We need the cable-end support of an oil-filled drum motor. It stands still, holds one rotor bearing and joins the stator to a hollow shaft. All distances start at the stator's end.

- Stator 124.94 mm across, centred over its last 5 mm. Four M5 rods on 126 mm pass through to nuts, 1.3 kN each.
- The winding's end turns, 79 to 108 mm across, reach 25 mm out. Oil standing 4 mm below the axis must get to them.
- Rotor bearing 52 x 15 mm at 12–27 mm, then a wave washer, 2.4 mm high under load.
- Shaft 30.025 mm at 30–64 mm, key 8 x 7 x 25 mm below; 110 N m of bending.
- A 7 mm lead sheath leaves the winding 47 mm above the axis and enters the shaft from above at 47 mm.
- An M4 earth screw.
- The drum's 138 mm bore slides over; turning parts begin at 67 mm.
- 600 pieces a year.

The shape is a bell with a neck, which a two-part sand mould gives with 1.5 degrees of draft. Ductile iron carries the bending and accepts the pressed shaft. The outer faces and the boss's tip have at least 2 mm of stock for turning. Both bores are turned from the solid, and the stator's seat is cut out of the rim, 4 mm into its side and 7 mm down to the joint face.

The bearing's boss, 66 mm across at its tip, reaches into the 79 mm opening of the end turns. That lets the bearing start only 12 mm from the stator. Its 52 mm bore is 17.4 mm deep: 15 for the bearing and 2.4 for the compressed washer.

The hollow round the end turns leaves 4 mm beyond them, and a 7 mm disc closes it. Four 16 mm windows pierce the disc 47 mm from the axis. The top one passes the sheath, and the other three dip into the oil and let it in.

A 60 mm neck grips the shaft and ends 3 mm before the turning parts. A 12 mm hole through its top leads the sheath into the shaft, opposite the keyway. At 136 mm outside, the part clears the drum's bore by 1 mm a side.

The part in build123d (millimetres):

```python
"""Motor flange. z runs outward from the stator's end, and x points up."""

from math import cos, radians, sin, tan
from build123d import *

M4 = 4
M5_CLEAR = 5.5
ROTOR_BEARING = (25, 52, 15)
WAVE_WASHER, PRELOAD = (43.5, 51.6, 2.7), 0.3  # bore, outside and height; less the 0.3 it is 2.4 high under load (4.8 when free)
LOCATING_KEY = (25, 8, 7, 4, 3.3)
STATOR_D = 125
RODS = 4
ROD_CIRCLE = 126
NOTCH_D = 6
BELL_D, BELL_BORE, LIP, BELL_FLOOR, BELL_TOP, BOSS_D, BOSS_Z = 136, 115, 5, 29, 36, 66, 12
STOCK, DRAFT, CAST_R = 2, 1.5, 3
WINDOW_D, WINDOW_R, EARTH_ANGLE = 16, 47, 45
NECK_D = 60
MOTOR_NECK_Z = 64
SHAFT_D = 30
SHAFT_BORE = 12
HOLLOW_SEAT = 34
DOWN = (Align.CENTER, Align.CENTER, Align.MAX)


def polar(r, angle):
    return r * cos(radians(angle)), r * sin(radians(angle))


def circle_of(d, count, start=0):
    return [polar(d / 2, start + 360 * k / count) for k in range(count)]


def contour(*corners):
    """Half section (radius, z) from corners (diameter, z), listed up the outside and down the bore; a third size chamfers the corner."""
    points, out = [Vector(c[0] / 2, c[1]) for c in corners], []
    for k, (corner, p) in enumerate(zip(corners, points)):
        near = (points[k - 1], points[(k + 1) % len(points)])
        out += [p + (q - p).normalized() * corner[2] for q in near] if len(corner) > 2 else [p]
    return [(p.X, p.Y) for p in out]


def section(points):
    return Plane.XZ * Face(Wire.make_polygon(points))


def hub_keyway(key, d, z0, z1):
    with BuildPart() as way, Locations((0, 0, z0)):
        Box(d / 2 + key[4], key[1], z1 - z0, align=(Align.MIN, Align.CENTER, Align.MIN))
    return way.part


SHEATH_Z = HOLLOW_SEAT / 2
KEY_BELOW = Rot(0, 0, 180)  # the hollow shaft's key lies opposite the leads
ROD_HOLES = circle_of(ROD_CIRCLE, RODS, 45)
MOTOR_WINDOWS = circle_of(2 * WINDOW_R, 4)
ROTOR_Z = BOSS_Z + ROTOR_BEARING[2]
SPRING_Z = ROTOR_Z + WAVE_WASHER[2] - PRELOAD
LEAD_HOLE_Z = MOTOR_NECK_Z - HOLLOW_SEAT + SHEATH_Z
SLOPE = tan(radians(DRAFT))


def bell_casting(top):
    """Parted at the top of the disc, and drawn from there."""
    rim, boss = -LIP - STOCK, BOSS_Z - STOCK
    with BuildPart() as bell:
        with BuildSketch(Plane.XZ) as half:
            Polygon((0, boss), (BOSS_D / 2, boss), (BOSS_D / 2 + SLOPE * (BELL_FLOOR - boss), BELL_FLOOR), (BELL_BORE / 2, BELL_FLOOR),
                    (BELL_BORE / 2 + SLOPE * (BELL_FLOOR - rim), rim), (BELL_D / 2 + STOCK, rim), (BELL_D / 2 + STOCK + SLOPE * (top - rim), top), (0, top), align=None)
            fillet(half.vertices().filter_by_position(Axis.Y, BELL_FLOOR - 1, BELL_FLOOR + 1), CAST_R)
        revolve(axis=Axis.Z)
    return bell.part


def neck_casting(z0, z1):
    with BuildPart() as neck:
        with BuildSketch(Plane.XZ) as half:
            foot = NECK_D / 2 + STOCK + SLOPE * (z1 + STOCK - z0)
            Polygon((0, z0), (foot + CAST_R + 1, z0), (foot + CAST_R + 1, z0 + 1), (foot, z0 + 1), (NECK_D / 2 + STOCK, z1 + STOCK), (0, z1 + STOCK), align=None)
            fillet(half.vertices().sort_by_distance((foot, z0 + 1))[0], CAST_R)
        revolve(axis=Axis.Z)
    return neck.part


def motor_casting():
    with BuildPart() as casting:
        add([bell_casting(BELL_TOP + STOCK), neck_casting(BELL_TOP + STOCK - 1, MOTOR_NECK_Z)])
    return casting.part


def bell_contour(*corners):
    """What the lathe leaves of a casting; the bell's hollow stays as cast."""
    return contour((STATOR_D, -LIP, 0.5), (BELL_D, -LIP, 0.5), *corners, (ROTOR_BEARING[1], BOSS_Z, 0.5), (BOSS_D + 10, BOSS_Z), (BOSS_D + 10, 0), (STATOR_D, 0))


MOTOR_BELL = bell_contour((BELL_D, BELL_TOP, 0.5), (NECK_D, BELL_TOP, 1.5), (NECK_D, MOTOR_NECK_Z, 0.5), (SHAFT_D, MOTOR_NECK_Z, 0.5), (SHAFT_D, SPRING_Z), (ROTOR_BEARING[1], SPRING_Z))

with BuildPart() as flange:
    add(motor_casting())
    revolve(section(MOTOR_BELL), Axis.Z, mode=Mode.INTERSECT)
    add(KEY_BELOW * hub_keyway(LOCATING_KEY, SHAFT_D, SPRING_Z, MOTOR_NECK_Z), mode=Mode.SUBTRACT)
    with BuildSketch(Plane.YZ), Locations((0, LEAD_HOLE_Z)):
        Circle(SHAFT_BORE / 2)
    extrude(amount=NECK_D, mode=Mode.SUBTRACT)
    with Locations(*MOTOR_WINDOWS):
        Hole(WINDOW_D / 2)
    with Locations(*ROD_HOLES):
        Hole(M5_CLEAR / 2)
        Cylinder(NOTCH_D / 2, LIP, align=DOWN, mode=Mode.SUBTRACT)
    with Locations(polar(WINDOW_R, EARTH_ANGLE)):
        Hole(M4 / 2)

result = flange.part
```
